A servo motor stands upright on a carriage that runs along an aisle between two rows of dye bottles. It needs a cover against drips and splashes.

Heights are from the top of the motor's 80 mm square flange; the motor's axis is the centre. The body above the flange is 86 mm across its corners and ends at 153 mm. Its sockets reach out to 49 mm from the axis, between 109 and 145 mm up, on the side toward a pedestal. One 9 mm cable leaves there, 115 mm up. Two hexagonal posts, 10 mm across flats, stand 45 mm from the axis and end at 155 mm. A flat 2 mm lid lies on them, is joined to your part and carries it.

The bottles begin 59.5 mm from the axis on both sides. Twenty a year.

The space is a ring. The posts' corners reach 45 + 5.8 = 50.8 mm from the axis, and the bottles begin at 59.5 mm. A round tube of 108 mm outside diameter with a 2 mm wall fits between: 1.2 mm clear of the posts inside and 5.5 mm clear of the glass outside. 

The tube is 150 mm long. Hanging from the lid at 155 mm, it ends 5 mm above the flange, whose corners are wider than the tube. That gap also lets water run out and some air in.

A single 22 mm hole, 110 mm above the lower edge, faces the sockets and passes the cable. I use 6061 aluminium because it is light on a moving carriage and welds to an aluminium lid. Sawing a length of tube and drilling one hole needs no tooling. Powder coating follows once the lid is welded on.

The model, in build123d:

```python
"""Motor hood. z = 0 is its lower edge, 5 mm above the top of the motor's flange; +X points to the pedestal."""

from build123d import *

CUT = Mode.SUBTRACT
HOOD_D = 108
HOOD_L = 150
HOOD_T = 2


def boss(d, z0, z1, *centres, mode=Mode.ADD, on=Plane.XY):
    with Locations(*[on.location * Pos(x, y, (z0 + z1) / 2) for x, y in centres or [(0, 0)]]):
        Cylinder(d / 2, abs(z1 - z0), mode=mode)


def bore(d, z0, z1, *centres, on=Plane.XY):
    boss(d, z0, z1, *centres, mode=CUT, on=on)


with BuildPart() as part:
    with BuildSketch():
        Circle(HOOD_D / 2)
        Circle(HOOD_D / 2 - HOOD_T, mode=CUT)
    extrude(amount=HOOD_L)
    bore(22, HOOD_D / 2 - 6, HOOD_D / 2, (0, HOOD_L - 40), on=Plane.YZ)  # the motor's cable

result = part.part
```
